- Keeps a 45 g battery pack from sliding on the flat aluminium deck of a racing quadcopter. A strap presses the pack down.
- Two pads share the pack; a hard landing puts up to 31 N on one.
- The free area of deck for a pad is 22 mm across by 11.6 mm lengthwise, between slots.
- Pilots drag the pack lengthwise with the strap loosened, to balance the craft. The pad must stay on the deck and its edges must not lift.
- Grass, dust and some damp get between pad and pack.
- 1,000 a year.

The job is friction on a flat face, so a piece of 1 mm rubber sheet with adhesive backing is enough. It needs no holes or screws in the deck.

At 19 x 10.4 mm it nearly fills the free area. Less its corners that is about 177 mm², of which the grooves leave some 95 mm² in contact. So 31 N presses with only 0.33 MPa and the rubber isn't crushed.

The corners are cut off by 3.2 mm and rounded to 1 mm, because a dragged pack peels a sharp corner first. Crossed grooves, 0.4 mm wide and 0.3 mm deep at 1.5 mm pitch, give dust and damp somewhere to go and leave 0.7 mm of sheet under them.

A laser engraves the grooves and cuts the outline in one setting, so 1,000 a year need no die.

CAD program (build123d, mm):

```python
"""Battery pad."""

from build123d import *

PAD_L = 19
PAD_W = 10.4
PAD_CORNER = 3.2
PAD_T = 1
PAD_GROOVE_W, PAD_GROOVE_H, PAD_GROOVE_PITCH, PAD_GROOVES = 0.4, 0.3, 1.5, 11
SIDES = (1, -1)

with BuildPart() as pad:
    with BuildSketch() as blank:
        Rectangle(PAD_L, PAD_W)
        chamfer(blank.vertices(), PAD_CORNER)
        fillet(blank.vertices(), 1)
    extrude(amount=PAD_T)
    with BuildSketch(Plane.XY.offset(PAD_T)):
        for side in SIDES:
            with Locations(Rot(Z=45 * side)), GridLocations(PAD_GROOVE_PITCH, 0, PAD_GROOVES, 1):
                Rectangle(PAD_GROOVE_W, 2 * PAD_L)
    extrude(amount=-PAD_GROOVE_H, mode=Mode.SUBTRACT)

result = pad.part
```
